This bar ties two opposite legs of a dining table together near the floor and crosses a second bar at mid-length; 150 are needed a year, for heated rooms. Taking the centre of its underside as datum, with x along it and z up, it butts at x = ±292.5 mm against leg faces 62 mm wide and 60 mm high, each with two 12 mm dowels standing out 30 mm: at the +x end at y = 16, z = 15 and y = −16, z = 45, and at the other end the same pattern turned half a turn about z. The crossing bar, 62 mm wide, fills the space below z = 30 at the middle and has a 62.2 mm wide slot above that for this one; a 5 × 55 mm screw rises through it from z = 0 on the centre line, and sideways shoves on the table put about 37 N m into each end joint.

The ends carry the load here. A shove bends the bar into an S, with 37 N m at each leg and almost nothing at mid-length, so the middle can give up half its depth to the crossing bar.

I make it from solid oak, 62 × 60 mm to lie flush with the leg faces, sawn to 585 mm. The notch is routed from below, 30 mm deep and 62.2 mm wide, which leaves 0.2 mm for glue. It runs right across, so no cutter radius is left in its corners.

Dowel holes are 31 mm deep for 30 mm of dowel, with the last millimetre for glue. At 45 mm from the far edge of the joint, the outer dowel sees about 0.8 kN.

The 3.5 mm screw pilot stops 4 mm under the top face, just beyond the screw's tip, so nothing shows. Long edges are eased to 1.5 mm, except at the lap, where square edges fill the other bar's slot.

CAD program (OpenSCAD, mm):

```openscad
// Over stretcher.

$fn = 96;

FRAME_W = 62;  // legs, stretchers and rails lie flush
EASE = 1.5;  // radius of their free edges; it stops at every joint
BAR_L = 585;
BAR_H = 60;
LAP_W = FRAME_W + 0.2;  // with room for glue
DOWEL_D = 12;
DOWEL_L = 60;
DOWEL_INSET = 15;  // from a bar's faces
DOWEL_DEPTH = DOWEL_L / 2 + 1;
DOWEL_Y = FRAME_W / 2 - DOWEL_INSET;
BAR_DOWELS = [[DOWEL_Y, DOWEL_INSET], [-DOWEL_Y, BAR_H - DOWEL_INSET]];  // y and z at the +x end; diagonal, to match the legs
SCREW_HEAD = 10;
SCREW_CLEAR = 5.5;
SCREW_PILOT = 3.5;
PILOT_COVER = 4;  // wood left over the pilot hole
notch_above = false;
eps = 0.01;

module bar() {
    rotate([90, 0, 90])
        linear_extrude(BAR_L, center = true)
            translate([0, BAR_H / 2])
                offset(r = EASE) offset(delta = -EASE)
                    square([FRAME_W, BAR_H], center = true);
}

// square edges fill the other bar's notch
module lap() {
    translate([0, 0, BAR_H / 2])
        cube([LAP_W, FRAME_W, BAR_H], center = true);
}

module notch() {
    translate([0, 0, notch_above ? BAR_H * 3 / 4 + eps / 2 : BAR_H / 4 - eps / 2])
        cube([LAP_W, FRAME_W + 2 * eps, BAR_H / 2 + eps], center = true);
}

module dowels() {
    for (p = BAR_DOWELS)
        translate([BAR_L / 2 - DOWEL_DEPTH, p[0], p[1]])
            rotate([0, 90, 0])
                cylinder(h = DOWEL_DEPTH + eps, d = DOWEL_D);
}

// the screw goes in from below
module screw_hole() {
    if (notch_above) {
        translate([0, 0, -eps]) {
            cylinder(h = BAR_H + 2 * eps, d = SCREW_CLEAR);
            cylinder(h = SCREW_HEAD / 2 + eps, r1 = SCREW_HEAD / 2 + eps, r2 = 0);
        }
    } else {
        translate([0, 0, -eps])
            cylinder(h = BAR_H - PILOT_COVER + eps, d = SCREW_PILOT);
    }
}

difference() {
    union() {
        bar();
        lap();
    }
    notch();
    dowels();
    rotate([0, 0, 180]) dowels();
    screw_hole();
}
```
